A table's controller shares out compressed air at 5.5 bar, clean and dry, through three small solenoid valves, and this part joins valves and hoses inside the case; 150 a year. From the lower left corner of the 2 mm front panel's outer face, five G1/8 fittings come through at x = 89 mm and z = 139.5 (air in), 111 (vent), 82.5, 54 and 25.5 mm (outputs); a valve sits behind each output, with its inlet at x = 82 and its outlet at x = 89 mm, O-ring seals, and two M3 screws 10 mm above and below the outlet, and each output also bleeds to the vent through a screw-in jet, M3 x 3 mm. Free room runs from x = 76 to 102.5 mm, and from z = 10 to 155 mm between two rails that carry the part by an M3 screw each at x = 98, y = 16 mm.

Five fittings, three valves and three jets would need a nest of tubes and joints. One drilled block of 6061 replaces them and holds the valves as well.

It measures 24 x 30 x 145 mm and just fits between the rails. Two long galleries, 25 mm behind the panel's face, do the sharing: supply at x = 82 mm, in line with the valves' inlets, and vent at x = 95 mm. Each output is a straight 2.5 mm passage from the valve's outlet to its fitting.

The galleries are gun drilled at 3.3 mm, since the supply one is 132.5 mm deep. That is also the tapping size for M4, so their open ends take plain screw plugs without a second bore.

Cross holes from the right-hand side link input and vent to the galleries. Three more of them hold the jets between output and vent, where a screwdriver reaches them once the plug is out. They are plugged M4 as well.

All other holes enter from the front, the back, the right side or the two ends, so the block is sawn bar, faced, drilled and tapped, with no contour to mill.

CAD program (CadQuery, mm):

```python
"""Manifold. Five G1/8 ports in front, three valve seats behind. One gallery feeds the valves, the other gathers the bleed air."""

import cadquery as cq

G18 = 9.73
G18_L = 8
CASE_W = 104
CASE_H = 165
PANEL_T = 2
RAIL = 8
RAIL_IN = 6
PORT_X, PORT_PITCH = 89, 28.5
PORT_ZS = [CASE_H / 2 + k * PORT_PITCH for k in (2, 1, 0, -1, -2)]  # input, vent, rear legs, front left leg, front right leg
SERVO_X = RAIL_IN + RAIL / 2
MANIFOLD_X, MANIFOLD_W, MANIFOLD_D, MANIFOLD_SCREW_Y = 78, 24, 30, 16
MANIFOLD_H = CASE_H - 2 * SERVO_X
GALLERY_D = 3.3
GALLERY_Y = 25
SUPPLY_X = 82
VENT_X = 95
PASSAGE_D = 2.5
JET_L = 3
VALVE_SCREWS = 20
PLUG_THREAD_L = 5.1
GALLERIES = [(SUPPLY_X, SERVO_X + MANIFOLD_H, PORT_ZS[-1] - 3), (VENT_X, SERVO_X, PORT_ZS[1] + 3)]  # x, mouth and end
JET_FACE = PORT_X + 1.4 + JET_L
M3_DEPTH = 7.5


def facing(point, way, across=None):
    """A place whose z points along way."""
    return cq.Location(cq.Plane(origin=point, xDir=across, normal=way))


def drills(places, diameter, depth):
    """Cylinders that reach depth to both sides of their places."""
    drill = cq.Solid.makeCylinder(diameter / 2, 2 * depth, cq.Vector(0, 0, depth), cq.Vector(0, 0, -1))
    return cq.Workplane("XY").newObject([drill.moved(place) for place in places])


PLUGS = [*[((MANIFOLD_X + MANIFOLD_W, GALLERY_Y, z), (1, 0, 0)) for z in PORT_ZS],
         ((SUPPLY_X, GALLERY_Y, SERVO_X + MANIFOLD_H), (0, 0, 1)), ((VENT_X, GALLERY_Y, SERVO_X), (0, 0, -1))]

right, back, low, high = MANIFOLD_X + MANIFOLD_W, PANEL_T + MANIFOLD_D, SERVO_X, SERVO_X + MANIFOLD_H
inlet, vent, *outlets = PORT_ZS

manifold = cq.Workplane("XY", origin=(MANIFOLD_X, PANEL_T, low)).box(
    MANIFOLD_W, MANIFOLD_D, MANIFOLD_H, centered=False
)
manifold = manifold.cut(drills([facing((PORT_X, PANEL_T, z), (0, 1, 0)) for z in PORT_ZS], G18, G18_L))
for z, depth in ((inlet, GALLERY_Y - PANEL_T), (vent, GALLERY_Y)):
    manifold = manifold.cut(drills([facing((PORT_X, PANEL_T, z), (0, 1, 0))], GALLERY_D, depth))
for x, end, last in GALLERIES:
    manifold = manifold.cut(drills([facing((x, GALLERY_Y, end), (0, 0, 1))], GALLERY_D, abs(end - last)))
for z, x in ((inlet, SUPPLY_X), (vent, PORT_X)):
    manifold = manifold.cut(drills([facing((right, GALLERY_Y, z), (1, 0, 0))], GALLERY_D, right - x))
for z in outlets:
    for x, depth in ((SUPPLY_X, back - GALLERY_Y), (PORT_X, MANIFOLD_D)):
        manifold = manifold.cut(drills([facing((x, back, z), (0, 1, 0))], PASSAGE_D, depth))
    screws = [facing((PORT_X, back, z + dz), (0, 1, 0), (1, 0, 0)) for dz in (VALVE_SCREWS / 2, -VALVE_SCREWS / 2)]
    manifold = manifold.cut(drills(screws, 3, M3_DEPTH))
    bleed = [facing((right, GALLERY_Y, z), (1, 0, 0))]
    manifold = manifold.cut(drills(bleed, PASSAGE_D, right - PORT_X))
    manifold = manifold.cut(drills(bleed, 3, right - JET_FACE + JET_L))  # seat of the bleed jet
manifold = manifold.cut(drills([facing(point, way) for point, way in PLUGS], 4, PLUG_THREAD_L))
manifold = manifold.cut(
    drills([facing((CASE_W - RAIL_IN, MANIFOLD_SCREW_Y, z), (0, 0, 1)) for z in (low, high)], 3, M3_DEPTH)
)

result = manifold
```
